We need the upper shell of a 249 g folding camera drone. It closes the body over the electronics and carries the battery door's pin. Origin: ground level, midway between the rotors; nose toward -y.

- Frame rim, half width and height: 28.7 and 42.5 at y = -60; 31.4 and 42.5 at -27.5; 23.2 and 28 at 0; 22.2 and 24.5 at 56. Rear shoulders reach x = 35 at height 24.5.
- Fixing points, reached from below: (±23.3, -61.7, 42) and (±24.1, 44.5, 20.5).
- Satellite aerial at the middle, top at 51.8, needs open sky.
- Door pin: 1 x 30 mm, one end knurled, across, at y = 60.2, z = 48.2; the door's knuckle is 22 wide.
- Front arms pass the sides at y = -29, up to z = 47, and swing back 113 degrees.
- Rear blades sweep 59.3 mm about (±83.5, 64), at height 28.

Warm air must leave near the tail. Dry weather, 0 to 40 °C; 300,000 a year.

Mass and the aerial decide the material. Plain nylon, PA6, lets the signal through and fills a 0.8 mm wall, so I injection mould the shell in it. The crown rises to 55.7 mm, which leaves about 3 mm over the aerial.

The parting follows the frame's rim. Four bosses, 3.4 mm across at the joint, reach down to the fixing points. Their 1.3 mm cored holes are 4.6 mm deep and take thread-forming screws from below, so no heads show on top.

Over the rear shoulders the cover stays flat at about 25.4 mm as far in as the blades sweep, and rises only inboard of that. A hollow that stopped short of the outer face would leave nearly 3 mm of nylon along that rise, over three times the wall, and it would sink on the outside. So the hollow follows that face from below and leaves a wall of 0.8 to 1 mm there, except at the screw boss. The outer part of each shoulder overhangs the rear arm's root, outside the frame, so a 0.5 mm rib divides the hollow along the frame's edge, down to its rim; without it the body would be open above the hinge. The arm openings leave 0.5 mm ahead of the open arm at the rim and lean 3 degrees, so that the mould can shut there.

Two cheeks beside the door carry the pin in 0.99 mm holes. Being 0.01 mm tight is less than the moulding's scatter, so it is the pin's knurled end, biting into one cheek, that holds it. A slide on each side forms the pin's hole, with a funnel through the skin, and a vent near the tail.

The part in FreeCAD (millimetres):

```python
"""Top cover."""

import math

import FreeCAD as App
import Part
from FreeCAD import Vector

WALL = 0.85
COVER_WALL = 0.8
DRAFT = 1.0
SHUT_OFF = 3  # lean of the edges along which a mould's cavity shuts on its core
SHUT_SLOPE = math.tan(math.radians(SHUT_OFF))
PILOT_16 = 1.25
BOSS_D = 3.6
HULL = [
    (-75.5, (8, 38.8), (11, 38.9), (13, 39.1), (15.2, 39.6), (15.6, 45), (15.3, 46), (9, 46.5), 46.6),
    (-74.2, (8, 37.2), (11, 37.3), (14, 37.5), (17.4, 38.2), (17.8, 45), (17.5, 47.4), (10, 48.1), 48.3),
    (-68, (9, 34.2), (13, 34.3), (17, 34.6), (27.3, 35.8), (27.8, 45), (27.4, 47.7), (14, 49.7), 50.1),
    (-60, (9, 29.5), (14, 29.8), (18.5, 31), (28.2, 36), (28.7, 42.5), (27.9, 48.6), (15, 51.4), 51.8),
    (-51, (11, 21), (17.5, 22.5), (20, 27.8), (29.2, 36), (29.7, 42.5), (28.8, 49.6), (15, 52.8), 53.2),
    (-42, (15.5, 9.2), (20.2, 13.4), (21.3, 26), (30.1, 35.4), (30.6, 42.5), (29.7, 50.4), (15, 54), 54.4),
    (-27.5, (16.5, 8.6), (21.4, 13), (22.2, 26), (30.9, 35), (31.4, 42.5), (30.6, 51.4), (15, 54.8), 55.2),
    (-19, (17, 8.2), (21.9, 12.8), (22.6, 25), (23.2, 35), (23.5, 42.5), (22.7, 52), (15, 55.2), 55.6),
    (-14, (17, 8), (22, 12.6), (22.7, 21), (23, 25), (23.2, 28), (22.2, 52), (15, 55.3), 55.7),
    (6, (17, 7.4), (22, 12.3), (22.7, 21), (23, 25), (23.2, 28), (22, 52), (15, 55.3), 55.7),
    (14, (17, 7.1), (22, 12.1), (22.6, 18), (22.9, 22), (23.1, 24.5), (21.9, 51.9), (15, 55.2), 55.6),
    (42, (17, 6.2), (21.9, 11.4), (22.4, 18), (22.7, 22), (22.8, 24.5), (21.4, 51.2), (15, 54.2), 54.6),
    (56, (17, 6), (21.5, 11.2), (21.9, 18), (22.1, 22), (22.2, 24.5), (20.6, 50.6), (14.5, 52.8), 53.1),
    (61.4, (16.6, 6.8), (21.1, 11.6), (21.5, 18), (21.7, 22), (21.8, 24.5), (20, 48), (14, 49.8), 50),
    (62.5, (16.2, 7.7), (20.3, 12), (20.7, 18), (20.9, 22), (21, 24.5), (19.2, 46.4), (13.6, 47.9), 48.1),
]
HULL_BLENDS = (3, 3.5, 7, 2.4, 1.2, 1.8, 4, 9)
WING_Z = HULL[-1][5][1]
SHOULDER = [
    (7.2, 23, (22, 25), (29, 30), (28.8, 39.5), 48),
    (11, 17, (23.4, 23), (32.4, 29), (32.6, 41.6), 54),
    (17, 8, (23.8, 18), (34, 32), (34, 41.8), 56.8),
    (WING_Z, 0, (24.2, 16.5), (35, 34), (35, 41.8), 57.4),
    (25.4, 0.5, (24, 16.7), (34.8, 34.1), (34.8, 41.7), 57.2),
    (25.7, 2.5, (23.6, 18), (29.6, 30), (24.8, 45), 54.5),  # the wing stays flat as far in as the rear rotor reaches
    (28.5, 7, (22.8, 19), (25.2, 30), (22.6, 45), 52),
    (35, 12, (20.6, 20), (21.8, 30), (21.4, 46), 50),
]
SHOULDER_X = 17
COVER_SCREWS = [(23.3, -61.7, 42), (24.1, 44.5, 20.5)]  # x, y and z of the joint between the two bosses
TAIL_VENT = [(45, 46.6), (50.2, 46.6), (52, 40.2), (46.4, 40.2)]
SILL_Z = 17.3
DOOR_AXIS = (60.2, 48.2)
DOOR_Y = 58.9
DOOR_NECK = 11
DOOR_CHEEK = 3
DOOR_PIN_L = 30
FRONT_PIVOT = (26.5, -29)
FRONT_SWEEP = 26
SHELF_Z = 35.9
BARREL_Z = (37.2, 47)
BRIDGE_Z = BARREL_Z[1] + 0.1
FRONT_MOTOR = (88, -64, 36.3)
BAR_HALF_WIDTH = 3.8


def polar(r, degrees):
    return r * math.cos(math.radians(degrees)), r * math.sin(math.radians(degrees))


def turned(point, degrees):
    c, s = polar(1, degrees)
    return point[0] * c - point[1] * s, point[0] * s + point[1] * c


def between(table, at):
    """The row of a table that lies at that first value."""
    a, b = next(((a, b) for a, b in zip(table, table[1:]) if at <= b[0]), table[-2:])
    return [u + (v - u) * (at - a[0]) / (b[0] - a[0]) for u, v in zip(a, b)]


def mirrored(half):
    """An outline that is symmetric about x = 0, from its right half."""
    return [*half, *((-x, y) for x, y in half[::-1] if x)]


def both(*shapes):
    return [*shapes, *(s.mirror(Vector(0, 0, 0), Vector(1, 0, 0)) for s in shapes)]


def oblong(x0, x1, y0, y1):
    return [(x0, y0), (x1, y0), (x1, y1), (x0, y1)]


def brick(x0, x1, y0, y1, z0, z1):
    return Part.makeBox(x1 - x0, y1 - y0, z1 - z0, Vector(x0, y0, z0))


def drawn(axis, u, v, w):
    """A point from its two coordinates across an axis (x before y before z) and the one along it."""
    return Vector(*{"x": (w, u, v), "y": (u, w, v), "z": (u, v, w)}[axis])


def peg(u, v, start, end, d, draft=DRAFT, axis="z"):
    """A round boss or hole of diameter d at its start, narrowing by the draft toward its end."""
    a, b = drawn(axis, u, v, start), drawn(axis, u, v, end)
    high = abs(end - start)
    if not draft:
        return Part.makeCylinder(d / 2, high, a, b - a)
    return Part.makeCone(d / 2, d / 2 - high * math.tan(math.radians(draft)), high, a, b - a)


def pilot(x, y, mouth, end, d):
    """The cored hole of a thread-forming screw."""
    return peg(x, y, mouth, end, d + 0.07, 0.7)


def outline(points, at, grow=0, axis="z"):
    """A polygon across an axis, grown all round."""
    pts = [Vector(x, y, 0) for x, y in points]
    way = math.copysign(1, sum(a.cross(b).z for a, b in zip(pts, pts[1:] + pts[:1])))
    corners = []
    for before, p, after in zip(pts[-1:] + pts, pts, pts[1:] + pts[:1]):
        a, b = (p - before).normalize(), (after - p).normalize()
        out = Vector(a.y + b.y, -a.x - b.x, 0) * (way / (1 + a.dot(b)))
        q = p + out * grow
        corners.append(drawn(axis, q.x, q.y, at))
    return Part.makePolygon(corners + corners[:1])


def slab(points, start, end, draft=0, axis="z", grow=0):
    """A polygon drawn out along an axis, narrowing by the draft toward its end."""
    first = outline(points, start, grow, axis)
    if not draft:
        return Part.Face(first).extrude(drawn(axis, 0, 0, end - start))
    last = outline(points, end, grow - abs(end - start) * math.tan(math.radians(draft)), axis)
    return Part.makeLoft([first, last], True, True)


def sculpt(rings, blends, bend):
    """A solid lofted through flat polygons. Each corner is rounded over its blend, and each kink from ring to ring over bend."""
    def rounded(ring):
        out = []
        for k, (p, r) in enumerate(zip(ring, blends)):
            a, b = (p + (q - p) * min(r / (q - p).Length, 0.45) for q in (ring[k - 1], ring[(k + 1) % len(ring)]))
            out += [a, (a + b) * 0.25 + p * 0.5, b]
        return out

    rings = [rounded(ring) for ring in rings]
    poles, knots, run = [rings[0]], [0.0], 0.0
    for k, (a, b) in enumerate(zip(rings, rings[1:])):
        step = sum((q - p).Length for p, q in zip(a, b)) / len(a)
        cut = min(bend / step, 0.45)
        t0, t1 = cut * (k > 0), 1 - cut * (k < len(rings) - 2)
        poles += [[p + (q - p) * ((t0 + t1) / 2) for p, q in zip(a, b)], b]
        knots += [run + step * t for t in (t0, t1) if 0 < t < 1]
        run += step
    knots.append(run)
    mults = [3] + [1] * (len(knots) - 2) + [3]

    rails = []
    for line in zip(*poles):
        curve = Part.BSplineCurve()
        curve.buildFromPolesMultsKnots(list(line), mults, knots, False, 2)
        rails.append(curve.toShape())
    faces = []
    for k in range(0, len(rails), 3):
        corner = Part.makeLoft([Part.Wire([e]) for e in rails[k:k + 3]], False, False, False, 8)
        faces += [corner.Faces[0], Part.makeRuledSurface(rails[k + 2], rails[(k + 3) % len(rails)])]

    caps = []
    for r in (rings[0], rings[-1]):
        normal = (r[len(r) // 3] - r[0]).cross(r[2 * len(r) // 3] - r[0])
        rim = [min(f.Edges, key=lambda e: abs((e.CenterOfMass - r[0]).dot(normal))) for f in faces]
        caps.append(Part.Face(Part.Wire(rim)))
    sewn = Part.makeCompound(faces + caps)
    sewn.sewShape()
    solid = Part.makeSolid(sewn.Shells[0])
    if not solid.isValid():
        solid.fix(1e-7, 1e-7, 1e-3)
    return solid


def hull(wall=0.0):
    """The skin of the body, or the room that lies a wall further in."""
    rings = [[Vector(x, row[0], z) for x, z in mirrored([*row[1:8], (0, row[8])])] for row in HULL]
    if wall:
        outer, rings = rings[1:-1], []
        for i, ring in enumerate(outer):
            near = [r for r in outer[max(i - 1, 0):i + 2] if r is not ring]
            inner = []
            for k, p in enumerate(ring):
                a, b = (Vector(-e.z, 0, e.x).normalize() for e in (p - ring[k - 1], ring[(k + 1) % len(ring)] - p))
                sa, sb = (min(max(math.hypot(1, n.dot(r[k] - p) / (r[k].y - p.y)) for r in near), 1.7) for n in (a, b))
                inner.append(p + (a * sa + b * sb) * (wall / (1 + a.dot(b))))
            rings.append(inner)
    return sculpt(rings, [b - 0.4 * wall for b in HULL_BLENDS + HULL_BLENDS[6::-1]], 2.5)


def seam_at(y):
    """Half width and height of the hull at the top cover's seam."""
    return between([(row[0], *row[5]) for row in HULL], y)[1:]


def seam_line():
    return [(-90, HULL[0][5][1]), *((row[0], row[5][1]) for row in HULL[2:4] + HULL[7:11]), (80, HULL[-1][5][1])]


def below_seam():
    return slab([*seam_line(), (80, -20), (-90, -20)], -50, 50, axis="x")


def door_zone(gap=0.0):
    """The tail, but for the top cover's two cheeks, which are round about the door's pin."""
    cheeks = both(peg(*DOOR_AXIS, DOOR_NECK + gap, 40, 2 * (DOOR_CHEEK - gap), 0, "x"), brick(DOOR_NECK + gap, 40, 50, 71, DOOR_AXIS[1], 61))
    return brick(-30, 30, DOOR_Y - gap, 70, SILL_Z + 0.2 - gap, 60).cut(cheeks).removeSplitter()


def shoulder():
    """The port rear shoulder: a wing over the arm's root."""
    rings = [[Vector(x, y, z) for x, y in ((SHOULDER_X, front), *corners, (SHOULDER_X, rear))] for z, front, *corners, rear in SHOULDER]
    return sculpt(rings, (0.5, 5, 3, 1.6, 0.5), 1.6)


def cap_room(wing):
    """The hollows under the port shoulder's cap in the top cover, inside the frame's edge and outside it; a rib of 0.5 stays between them."""
    room = wing.translated(Vector(-0.65, 0, -COVER_WALL))  # leaves 0.8 to 1 along the cap's rise
    inside = [(19, 23), (22.3, 23), (29.1, 36), (25.6, 44), (19, 45)]
    outside = [(23.05, 18.5), (24.1, 18.5), (30.5, 30), (29.4, 35.5), (23.05, 23.35)]
    return [room.common(slab(plan, WING_Z - 0.5, 35, draft=0.6)) for plan in (inside, outside)]


def arm_slot(gap=0.06, way=-1, level=39):
    """The port front arm's way through the wall, with its gap at that level."""
    face = FRONT_MOTOR_AT[1] - BAR_HALF_WIDTH - gap
    stop = [(FRONT_PIVOT[0] + x, FRONT_PIVOT[1] + y) for x, y in (turned((at, face), -FRONT_SWEEP) for at in (3, 14))]
    return slab([*stop, (40, -19.1), (21.8, -19.1), (21.8, -25)], SHELF_Z, BRIDGE_Z + 0.45, draft=way * SHUT_OFF, grow=way * (level - SHELF_Z) * SHUT_SLOPE)


def cover_slot():
    return arm_slot(0.5, 1, seam_at(FRONT_PIVOT[1])[1])


FRONT_MOTOR_AT = turned((FRONT_MOTOR[0] - FRONT_PIVOT[0], FRONT_MOTOR[1] - FRONT_PIVOT[1]), FRONT_SWEEP)


def door_pin_hole():
    """The port one: tight in the cheek, and a funnel through the skin."""
    return peg(*DOOR_AXIS, DOOR_NECK, 16, 0.99, 0, "x").fuse(peg(*DOOR_AXIS, 22, DOOR_PIN_L / 2 - 0.6, 1.75, 3, "x"))


def tail_vents():
    vent = slab(TAIL_VENT, 19, 25, axis="x")
    return both(vent.makeFillet(0.7, [e for e in vent.Edges if e.BoundBox.XLength > 1]))


def make_top_cover():
    (fx, fy, fz), (rx, ry, rz) = COVER_SCREWS
    wing = shoulder()
    cover = hull().fuse(both(wing)).cut(below_seam())
    cover = cover.cut([hull(COVER_WALL), *both(*cap_room(wing))])
    # screw bosses, and the cheeks that carry the door's pin; they end halfway into the wall
    mid_wall = hull(WALL / 2)
    mid_cap = wing.translated(Vector(-0.325, 0, -COVER_WALL / 2))
    front_boss = mid_wall.common(peg(fx, fy, fz, 52, BOSS_D - 0.2, -DRAFT))
    rear_boss = mid_cap.common(peg(rx, ry, rz, 27.9, BOSS_D - 0.2, -DRAFT))
    cheek = mid_wall.common(slab(oblong(DOOR_NECK + 0.3, DOOR_PIN_L / 2, DOOR_AXIS[0] - 1.6, 62), DOOR_AXIS[1] - 1.5, 53, draft=-DRAFT))
    cover = cover.fuse(both(front_boss, rear_boss, cheek))
    cover = cover.cut([door_zone(0.2), *both(cover_slot()), *tail_vents(), *both(door_pin_hole())])
    return cover.cut(both(*(pilot(x, y, z - 1, z + 4.6, PILOT_16) for x, y, z in COVER_SCREWS)))


result = make_top_cover()
Part.show(result)
```
